Design the sliding half of an extending strut. It joins a ball joint to a lead screw. Distances run from the ball's centre along the rod.

- Ball seat: 6.04 mm spigot pressed in from 8.5 to 12 mm. Joint collar: internal M14 x 0.5, stopping at 12 mm.
- Two bushes of 8 mm bore guide it. With the strut longest, the inner one spans 60 to 66 mm.
- With the strut shortest, the outer bush's flange stands at 13.5 mm and a spinning sleeve at 64.4 mm.
- Lead screw: M3 stub 5 mm long, and a 5.46 mm pilot 1.5 mm long.
- Anti-rotation block: 8 mm long, centred at 39.5 mm, seated 2.5 mm off the axis, with one M2 screw at 37.4 mm.
- Load: 60 N peak, 152 N blocked; torque up to 91 mN m.
- Stroke 16 mm, greased, indoors. 900 a year.

The length is nearly settled by two neighbours. At full stroke the rod must still sit in the inner bush, and when closed it must miss the spinning sleeve. I end it at 64 mm: 3.5 mm of full diameter stays in the bush, and 0.4 mm is left to the sleeve.

It is turned from stainless 303, which runs in the bushes without a coating that could wear. The shank is 7.97 mm, for 0.03 mm of play. A 16 mm flange, 1 mm thick, stops the joint's collar and stays 0.5 mm clear of the outer bush.

A 5.8 mm bore lightens the rod as far as 32 mm. The 1.1 mm wall sees only 152 / 23.5 = 6.5 MPa when blocked. The bore stops short of the block's notch, which starts at 35.5 mm.

The notch is 8.02 mm long, so the block fits closely along the stroke. At the far end a 5.5 mm pilot bore centres the lead screw, and the M3 thread only pulls it home.

CAD program (OpenSCAD, mm):

```openscad
// Rod.

$fn = 96;

EDGE = 0.3;
LEAD_IN = 0.5;
SLIP = 0.02;
COLLAR_D = 16;
NOSE_D = 14;  // M14 x 0.5
NOSE_FACE = 8.5;
SHOULDER = 12;
SEAT_SPIGOT_D = 6;
SEAT_END = 12;
ROD_D = 8;
ROD_PLAY = 0.03;
ROD_END = 64;
ROD_HOLLOW_TO = 32;  // from the rod's own ball
GUIDE_AT = 39.5;
GUIDE_L = 8;
GUIDE_SEAT = 2.5;
GUIDE_SCREW_Z = -2.1;
SCREW_PILOT_D = 5.5;
SCREW_PILOT_L = 1.5;
SCREW_STUB_L = 5;
eps = 0.01;

// A flat-ended hole going up from the origin, with a chamfer at its mouth.
module drill(diameter, depth, mouth = 0) {
    translate([0, 0, -eps])
        cylinder(d = diameter, h = depth + eps);
    if (mouth > 0)
        translate([0, 0, -eps])
            cylinder(r1 = diameter / 2 + mouth + eps, r2 = diameter / 2, h = mouth + eps);
}

NOSE_RELIEF = 1;
NOSE = [
    [NOSE_D / 2 - 0.4, NOSE_FACE],
    [NOSE_D / 2, NOSE_FACE + 0.4],
    [NOSE_D / 2, SHOULDER - NOSE_RELIEF],
    [NOSE_D / 2 - 0.4, SHOULDER - NOSE_RELIEF],
    [NOSE_D / 2 - 0.4, SHOULDER]
];
ROD_R = (ROD_D - ROD_PLAY) / 2;
ROD_OUTSIDE = concat(NOSE, [
    [COLLAR_D / 2, SHOULDER],
    [COLLAR_D / 2, SHOULDER + 1],
    [ROD_R, SHOULDER + 1],
    [ROD_R, ROD_END - LEAD_IN],
    [ROD_R - LEAD_IN, ROD_END]
]);
ROD_HOLLOW_D = SEAT_SPIGOT_D - 0.2;
ROD_SEAT_TO = SEAT_END + 0.4;
ROD_THREAD_DEPTH = SCREW_PILOT_L + SCREW_STUB_L + 1.5;

module rod() {
    difference() {
        rotate_extrude()
            polygon(concat([[0, NOSE_FACE]], ROD_OUTSIDE, [[0, ROD_END]]));

        translate([0, 0, NOSE_FACE]) {
            drill(ROD_HOLLOW_D, ROD_HOLLOW_TO - NOSE_FACE);
            drill(SEAT_SPIGOT_D, ROD_SEAT_TO - NOSE_FACE, EDGE);
        }

        translate([0, 0, ROD_END])
            rotate([180, 0, 0]) {
                drill(SCREW_PILOT_D, SCREW_PILOT_L, EDGE);
                drill(3, ROD_THREAD_DEPTH);
            }

        translate([GUIDE_SEAT, -ROD_D / 2, GUIDE_AT - (GUIDE_L + SLIP) / 2])
            cube([ROD_D, ROD_D, GUIDE_L + SLIP]);

        translate([ROD_D, 0, GUIDE_AT + GUIDE_SCREW_Z])
            rotate([0, -90, 0])
                drill(2, 2 * ROD_D);
    }
}

rod();
```
